Main member of an insulating Ex e cable gland; 100,000 a year. Datum z = 0 is the gasket face, + outward.

- Wall: M40 x 1.5 thread, z = -12 to 0; flat gasket, 46 mm outside, needs unbroken backing. 46 mm spanner, 11 N·m.
- Cap nut: 43 x 2 thread, crests 40.8 mm; its rim travels from z = 23 to a stop at z = 11. Thrust 1,000 N.
- Finger cage: ring 37.2 mm outside, 34.4 inside, underside at z = 15.5, widening to 37.4 at z = 29.5. It has 16 V-notches, 4.6 wide and 1.7 deep. Centre it and hold it against 5 N·m.
- Rubber sleeve inside the ring: foot z = 16.5 to 19.5, bore 31.2, wall 1.6, to be squeezed to 1.2; its step rests at z = 19.5.
- Passes a 28 mm cable.
- 5 bar water outside; -40 to +70 °C; flame retardant.

The body must carry two threads, seat a cage and squeeze a rubber foot, all inside a 46 mm hexagon. Glass-filled, flame-retardant PA6 gives the stiffness, and injection moulding forms everything in one shot.

- **Lip:** 32 mm outside, because 34.4 less twice 1.2 mm gives the foot its squeeze. Its 29 mm throat clears the cable.
- **Socket:** 37.4 mm, opening to 37.7 for draft. That leaves 1.4 to 1.6 mm under the cap thread's root, so 1,000 N give about 6 MPa.
- **Teeth:** 16 pointed ones, 6.2 mm wide and 2.3 high, fill the notches. Their 37° flanks centre the cage, and 5 N·m cannot make it climb them.
- **Relief:** 40 mm across under the cap thread, so the nut's crests run clear down to the stop.
- **Land:** 46.5 mm across and unbroken, to back the whole gasket.
- **Pockets:** they thin the hexagon against sinks, down to about 2.5 mm at their round floors, and all open along one line for two slides.

The part in CadQuery (millimetres):

```python
"""Body."""

import cadquery as cq
from math import cos, isclose, radians, tan

FLATS, CORNERS = 46, 51  # the hexagon, ISO 272 spanner size 46
DRAFT, BLEND_R = 0.5, 0.5
SLOPE = tan(radians(DRAFT))
ENTRY_D = 40
ENTRY_L = 12
LEAD_IN, LAND_D, LAND_H = 1, 46.5, 0.7  # the land is unbroken and backs the whole gasket
COLLAR_TOP, HEX_TOP, HEX_FALL = 2, 11, 0.1
POCKET_H, POCKET_Z, POCKET_FLOOR, PAD_W, PAD_TOP = 7.2, 6.3, 19.5, 15.5, 20
POCKET_W, SIDE_X = 18, 15
SIDE_Y, STEP_X, STEP_Y = 4.1, 23.2, 2.8  # the side pockets' stepped end wall
CAP_D = 43
THREAD_END = 0.6
RELIEF_D, RELIEF_L = 40, 2  # as deep as DIN 76 asks, so that the nut's crests clear it
CAP_TOP, SOCKET_D, SOCKET_MOUTH, LEDGE_Z = 30, 37.4, 37.7, 14.9  # the cage's socket leaves 1.5 mm under the thread's root
KEY_W, KEY_H = 6.2, 2.3  # a pointed tooth under each finger centres the cage and stops it turning
BORE_D, THROAT_D, THROAT_Z, THROAT_LEAD, BORE_CHAMFER = 34.4, 29, 13, 1.5, 0.6
LIP_D, LIP_TOP, BEVEL = 32, 19.5, 0.4  # the seal's foot goes over this lip; lip and socket have a lead-in
CAGE_D = 37.2
RING_H = 4
FINGERS = 16
FINGER_T = 1.4
SEAL_D = CAGE_D - 2 * FINGER_T


def core(x, y, width, height):
    """A drafted block that widens outwards along -y."""
    growth = FLATS * SLOPE
    return (
        cq.Workplane("XZ", origin=(x, -y, POCKET_Z))
        .rect(width, height)
        .workplane(offset=FLATS / 2)
        .rect(width + growth, height + growth)
        .loft(ruled=True)
    )


def pockets():
    """One in each flat of the body. All six open along y, the way of the mould's slides; the middle ones have a flat pad."""
    cores = core(0, BORE_D / 2, POCKET_W, POCKET_H)
    for y, x in ((SIDE_Y, CORNERS), (STEP_Y, STEP_X)):
        for side in (-1, 1):
            cores = cores.union(
                core(side * (x + SIDE_X) / 2, y, x - SIDE_X + 2 * y * SLOPE, POCKET_H + 2 * y * SLOPE)
            )
    return (
        cores
        .cut(cq.Workplane("XY").cylinder(2 * HEX_TOP, POCKET_FLOOR))
        .cut(cq.Workplane("XY").box(PAD_W, 2 * PAD_TOP, 2 * HEX_TOP))
        .mirror("XZ", union=True)
    )


def keys(inner_d):
    """A ring of pointed teeth on z = 0, from this diameter into the socket's wall."""
    key = (
        cq.Workplane("YZ")
        .polyline([(-KEY_W / 2, 0), (KEY_W / 2, 0), (0, KEY_H)])
        .close()
        .extrude(SOCKET_MOUTH / 2)
        .cut(cq.Workplane("XY").cylinder(2 * RING_H, inner_d / 2))
    )
    return [key.rotate((0, 0, 0), (0, 0, 1), (i + 0.5) * 360 / FINGERS) for i in range(FINGERS)]


section = [
    # Entry thread and the gasket's land
    (ENTRY_D / 2 - LEAD_IN, -ENTRY_L), (ENTRY_D / 2, LEAD_IN - ENTRY_L), (ENTRY_D / 2, 0),
    (LAND_D / 2, 0), (LAND_D / 2, LAND_H),
    # Collar, hexagon and cap thread
    (CORNERS / 2, LAND_H), (CORNERS / 2, HEX_TOP - HEX_FALL), (CAP_D / 2, HEX_TOP), (RELIEF_D / 2, HEX_TOP),
    (RELIEF_D / 2, HEX_TOP + RELIEF_L), (CAP_D / 2, HEX_TOP + RELIEF_L + THREAD_END),
    (CAP_D / 2, CAP_TOP - THREAD_END), (RELIEF_D / 2, CAP_TOP),
    # The cage's socket, the seal's lip, the throat with its lead-in, and the bore
    (SOCKET_MOUTH / 2 + BEVEL, CAP_TOP), (SOCKET_MOUTH / 2, CAP_TOP - BEVEL), (SOCKET_D / 2, LEDGE_Z),
    (LIP_D / 2, LEDGE_Z), (LIP_D / 2, LIP_TOP - LEAD_IN), (LIP_D / 2 - BEVEL, LIP_TOP),
    (THROAT_D / 2 + (LIP_TOP - THROAT_Z) * SLOPE, LIP_TOP), (THROAT_D / 2, THROAT_Z),
    (BORE_D / 2 - (ENTRY_L + THROAT_Z) * SLOPE, THROAT_Z - THROAT_LEAD),
    (BORE_D / 2, BORE_CHAMFER - ENTRY_L), (BORE_D / 2 + BORE_CHAMFER, -ENTRY_L),
]
body = (
    cq.Workplane("XZ")
    .polyline(section)
    .close()
    .revolve(360, (0, 0, 0), (0, 1, 0))
    .edges("%CIRCLE")
    .filter(
        lambda e: isclose(e.radius(), RELIEF_D / 2, abs_tol=1e-5)
        or isclose(e.startPoint().z, LEDGE_Z, abs_tol=1e-5) and e.radius() < SEAL_D / 2
    )
    .fillet(BLEND_R)
)

# Spanner flats and their pockets
flats = (
    cq.Workplane("XY", origin=(0, 0, COLLAR_TOP))
    .circle(CORNERS)
    .polygon(6, FLATS / cos(radians(30)))
    .extrude(HEX_TOP)
)
body = body.cut(flats).cut(pockets())

# Keys for the cage
for tooth in keys(SEAL_D):
    body = body.union(tooth.translate((0, 0, LEDGE_Z)))

result = body
```
